- Shell of a mixer tap's valve cartridge. Heights count from the floor of its 40.4 mm pocket.
- A nut of 26.5 bore presses on it at 28; the shell ends at 42.
- Below: a base plate with a 40 mm flange, 2 thick, and a 35.9 rim up to 8. Two barbs on the rim at ±90°, 5 wide, reach 18.5 from the axis between 5.5 and 8; their fronts are flat, not round. Two dogs, 5 wide and up to 4.5 high, lie at 45° and 225°.
- Inside: a disc sweeps a 35 mm circle up to 18.
- A holder turns 45° each way: flange 28 mm across from 22.45 to 25.05, then a 30° cone, then 22 across. Its two lugs, front and rear, are ±15° wide and reach radius 17.3. Discs push it upwards; it must run centred.
- Swing stops: 7.5 Nm.
- Warm, normally dry. 50,000 a year.

The shell takes clamping, stop torque and a snap fit, so I mould it in PA6-GF30.

- **Skirt:** 40 outside, 36 inside, which clears the disc. The wall of 2 leads the nut's force straight down to the plate's flange.
- **Holder's seat:** a 30° cone in the roof. The upward push centres the holder without play, so the 22.2 neck bore can run loose.
- **Stops:** four blocks whose faces stand 60° from front and rear, so ±15° lugs turn 45°. Two work at a time: 7450 / (2 × 15.9) = 235 N each, about 31 MPa.
- **Torque out:** notches over the plate's dogs.
- **Snap:** each barb has a window 5.8 wide. A closed ring would be too stiff to pass the barbs, so two slits, 2 wide and 19 long, free a 10 mm tab round each window. The barbs' flat fronts touch it 2.5 off its middle and push it out 18.5 − √(18² − 2.5²) = 0.67. As a plain strip it strains 1.5 × 2 × 0.67 / 15.5² = 0.84%. The tab's curve puts its inner corners 1.5 from the neutral line instead of 1, which makes about 1.25% at the slits' ends; the slits' round ends and the window's corners add notches, so it needs a test. One slide a side forms window and slits.

The model, in CadQuery:

```python
"""Cartridge housing. Its z counts from the pocket's floor, as does the bottom plate's."""

from math import cos, radians, sin, tan
import cadquery as cq

SWING = 45
CARTRIDGE_D = 40
SKIRT_D = 36
NECK_D = 26
HOLDER_D = 22
PLAY = 0.2
CLEAR = 0.3
PLATE_FLANGE = 2
PLATE_T = 4.5
RIM_H = 8
BARB_W = 5
BARB_Z = 5.5
DOG_W = 5
DOG_ANGLE = 45
TAB_W, SLIT_W, SLIT_Z = 10, 2, 21  # the housing's two spring tabs, which ride over the barbs
FLOAT = 0.25
DISC_T = 5
CARRIER_T = 3.4
BOSS_H = 4
FLANGE_D = 28
FLANGE_T = 2.6
LUG_ANGLE = 15
STOP_ANGLE = 12
SEAT_ANGLE, SEAT_R = 30, 2  # the discs press the holder's conical flange into the housing's roof, which centres it without play
SHOULDER_Z = 28
NECK_Z = 42
FIXED_Z = PLATE_T + FLOAT
MOVING_Z = FIXED_Z + DISC_T
CARRIER_Z = MOVING_Z + DISC_T
RAIL_Z = CARRIER_Z + CARRIER_T
FLANGE_Z = RAIL_Z + BOSS_H + CLEAR
SEAT_H = FLANGE_D / 2 * tan(radians(SEAT_ANGLE))
DRAFT = 0.6


def lean(height):
    """How far a drafted wall leans in over this height."""
    return height * tan(radians(DRAFT))


def sector(inner, outer, start, end, z, height):
    """A piece of a ring between two radii and two angles."""
    def at(r, angle):
        return r * cos(radians(angle)), r * sin(radians(angle))

    middle = (start + end) / 2
    return (
        cq.Workplane("XY", origin=(0, 0, z))
        .moveTo(*at(inner, start))
        .lineTo(*at(outer, start))
        .threePointArc(at(outer, middle), at(outer, end))
        .lineTo(*at(inner, end))
        .threePointArc(at(inner, middle), at(inner, start))
        .close()
        .extrude(height)
    )


def dogs(play=0):
    """Two dogs on the bottom plate take the torque of the housing's stops."""
    return (
        cq.Workplane("XY", origin=(0, 0, PLATE_FLANGE))
        .rect(2 * CARTRIDGE_D, DOG_W + play)
        .extrude(PLATE_T - PLATE_FLANGE + play)
        .rotate((0, 0, 0), (0, 0, 1), DOG_ANGLE)
    )


def barb_slots():
    """The housing's two windows, in which the barbs catch, and the slits that free a spring tab round each."""
    windows = (
        cq.Workplane("XZ")
        .center(0, (BARB_Z + RIM_H) / 2)
        .rect(BARB_W + 4 * PLAY, RIM_H - BARB_Z + 2 * CLEAR)
        .extrude(2 * CARTRIDGE_D, both=True)
    )
    slits = (
        cq.Workplane("XZ")
        .rarray(TAB_W + SLIT_W, 1, 2, 1)
        .slot2D(2 * SLIT_Z, SLIT_W, 90)
        .extrude(2 * CARTRIDGE_D, both=True)
    )
    return windows.union(slits)


flange, roof = FLANGE_Z + FLANGE_T, FLANGE_Z + FLANGE_T + PLAY
outer, inner, neck, bore = CARTRIDGE_D / 2, SKIRT_D / 2, NECK_D / 2, (HOLDER_D + PLAY) / 2

housing = (
    cq.Workplane("XZ")
    .polyline([
        (inner, PLATE_FLANGE), (outer, PLATE_FLANGE), (outer - lean(SHOULDER_Z - PLATE_FLANGE), SHOULDER_Z), (neck, SHOULDER_Z),
        (neck - lean(NECK_Z - SHOULDER_Z), NECK_Z), (bore - lean(NECK_Z - roof), NECK_Z), (bore, roof),
        (inner - lean(roof - PLATE_FLANGE), roof),
    ])
    .close()
    .revolve(360, (0, 0, 0), (0, 1, 0))
    .edges(cq.selectors.RadiusNthSelector(-2))  # the shoulder's outer edge
    .fillet(1)
)

# seat of the holder
seat = cq.Solid.makeCone(FLANGE_D / 2, 0, SEAT_H, pnt=cq.Vector(0, 0, flange))
housing = (
    housing.cut(cq.Workplane(obj=seat))
    .edges()
    .filter(lambda e: e.geomType() == "CIRCLE" and roof + 1 < e.Center().z < SHOULDER_Z - 1)
    .fillet(SEAT_R)
)

# stops of the swing
stops = (
    sector(FLANGE_D / 2 + 0.4, inner + 0.5, SWING + LUG_ANGLE, SWING + LUG_ANGLE + STOP_ANGLE, FLANGE_Z, roof - FLANGE_Z)
    .mirror("XZ", union=True)
    .mirror("YZ", union=True)
)

result = housing.union(stops).cut(barb_slots()).cut(dogs(PLAY))
```
